The battery of a greenhouse robot slides out at the rear, through a notch in the body's skin and the open end of a tray below. This opening needs a removable cover against stones and spray.

Heights are from the skin's lower edge, widths from the centre line.
- The notch is 144 mm wide and 20 mm high, in a flat upright face.
- The tray is 200 mm wide. Its end is upright down to 8 mm below the skin's edge, and lies 3 mm further forward than the skin's outer face. From there it slopes down and forwards, 30° from the vertical, to 46 mm below that edge; the tray's underside is 50 mm below it. Produced upwards, the slope meets the skin's outer face 3 mm below the edge, and distances down the slope count from there.
- M4 threads: two in the skin at ±62 mm, 32 mm up; two in the tray's end at ±86 mm, 28 mm down the slope.
- A control panel begins 72 mm up, and the frame of a stop button 112 mm to one side.
- Students take the cover off often, with a hex key.
- Yearly need: 60.

One sheet can follow both faces, so I use 2 mm 5052 with a single 30° fold, laser cut, tumbled for the hands that hold it, and powder coated.

The sheet is as wide as the tray, 200 mm, from top to bottom. The notch alone would need only 150 mm, but a sheet that widens below the fold needs shoulders clear of the bend, 4 mm down the slope. Between the skin's edge and each shoulder that leaves a hole 23 mm wide and 6 mm high, enough for stones and spray to get into the tray. At full width there is only a slit at each side, 3 mm wide at most, where the tray's upright end lies behind the cover.

The upright part laps the 144 mm notch by 28 mm on each side, and stays 12 mm clear of the stop button's frame. It ends 56 mm above the skin's edge, 36 mm over the notch and 16 mm short of the control panel. The lower part runs 50 mm down the slope and stops just short of the tray's underside.

Four 4.5 mm holes match the threads, two on each face, so both parts are pulled flat. The outer corners are rounded by 3 mm.

The part in build123d (millimetres):

```python
"""Hatch. The origin is on the centre line at the fold, where the sheet's two middle planes meet, 3 mm below the skin's edge; z is up and +x is forwards.
The height constants count from the ground, with the skin's edge at 252."""

import math
from build123d import *

CLEAR = {2: 2.2, 3: 3.4, 4: 4.5, 5: 5.5, 6: 6.6, 8: 9}
SHEET = 2  # the usual aluminium sheet; folds have an inside radius of one thickness
LENGTH = 750
HATCH_TOP, HATCH_SCREW_Y, HATCH_SCREW_Z, HATCH_KNEE, HATCH_SLANT = 308, 62, 284, 249, 30
SLANT_SCREW_Y = 86
SLANT_SCREW_S = 28
TRAY_Z = 202
TRAY_W = 200  # the hatch is as wide, so that no hole is left beside it under the skin's edge


def corners(points, closed=True):
    """Lines and arcs, as (start, end) and (start, middle, end), along (u, v) points; a third number rounds that corner, or chamfers it if negative."""
    marks = []
    for k, p in enumerate(points):
        here = Vector(p[0], p[1])
        if len(p) < 3 or not closed and k in (0, len(points) - 1):
            marks.append([here])
            continue
        back, on = ((Vector(q[0], q[1]) - here).normalized() for q in (points[k - 1], points[(k + 1) % len(points)]))
        half = math.radians(back.get_angle(on)) / 2
        reach = p[2] / math.tan(half) if p[2] > 0 else -p[2]
        crown = [here + (back + on).normalized() * (p[2] / math.sin(half) - p[2])] if p[2] > 0 else []
        marks.append([here + back * reach, *crown, here + on * reach])
    runs = []
    for mark, following in zip(marks, marks[1:] + (marks[:1] if closed else [None])):
        runs += [tuple(mark)] * (len(mark) > 1)
        if following and (following[0] - mark[-1]).length > 1e-6:
            runs.append((mark[-1], following[0]))
    return runs


def outline(points, plane=Plane.XY):
    """A closed sketch through such points."""
    with BuildSketch(plane) as sketch:
        with BuildLine():
            for run in corners(points):
                ThreePointArc(*run) if len(run) == 3 else Line(*run)
        make_face()
    return sketch.sketch


def strip(points, thick, plane, radius=None):
    """The section of a folded sheet along its middle line."""
    radius, line, sides = radius or thick, [Vector(*p) for p in points], ([], [])
    for k, p in enumerate(line):
        ways = [(b - a).normalized() for a, b in zip(line[max(k - 1, 0):k + 1], line[max(k, 1):k + 2])]
        normal = (ways[0] + ways[-1]).normalized().rotate(Axis.Z, 90)
        shift = normal * (thick / 2 / normal.dot(ways[0].rotate(Axis.Z, 90)))
        turn = ways[0].cross(ways[-1]).Z
        for side, s in zip(sides, (1, -1)):
            q = p + shift * s
            side.append((q.X, q.Y, radius + thick * (turn * s < 0)) if abs(turn) > 1e-6 else (q.X, q.Y))
    return outline(sides[0] + sides[1][::-1], plane)


SLANT = Location(Plane((-(LENGTH + SHEET) / 2, 0, HATCH_KNEE), x_dir=(0, -1, 0), z_dir=(-math.cos(math.radians(HATCH_SLANT)), 0, -math.sin(math.radians(HATCH_SLANT)))))
SLANT_L = round((HATCH_KNEE - TRAY_Z - 2 * SHEET) / math.cos(math.radians(HATCH_SLANT)))

slant = Pos(-SLANT.position) * SLANT
toe = (slant * Pos(0, -SLANT_L)).position
top = HATCH_TOP - HATCH_KNEE
with BuildPart() as hatch:
    extrude(strip([(0, top), (0, 0), (toe.X, toe.Z)], SHEET, Plane.XZ), TRAY_W / 2, both=True)
    fillet(hatch.edges().filter_by(GeomType.LINE).sort_by(SortBy.LENGTH)[:4], 3)  # the four outer corners, whose edges are the shortest
    with Locations(*[slant * Pos(s * SLANT_SCREW_Y, -SLANT_SCREW_S) for s in (1, -1)],
                   *[Pos(0, s * HATCH_SCREW_Y, HATCH_SCREW_Z - HATCH_KNEE) * Rot(0, 90, 0) for s in (1, -1)]):
        Hole(CLEAR[4] / 2, SHEET)

result = hatch.part
```
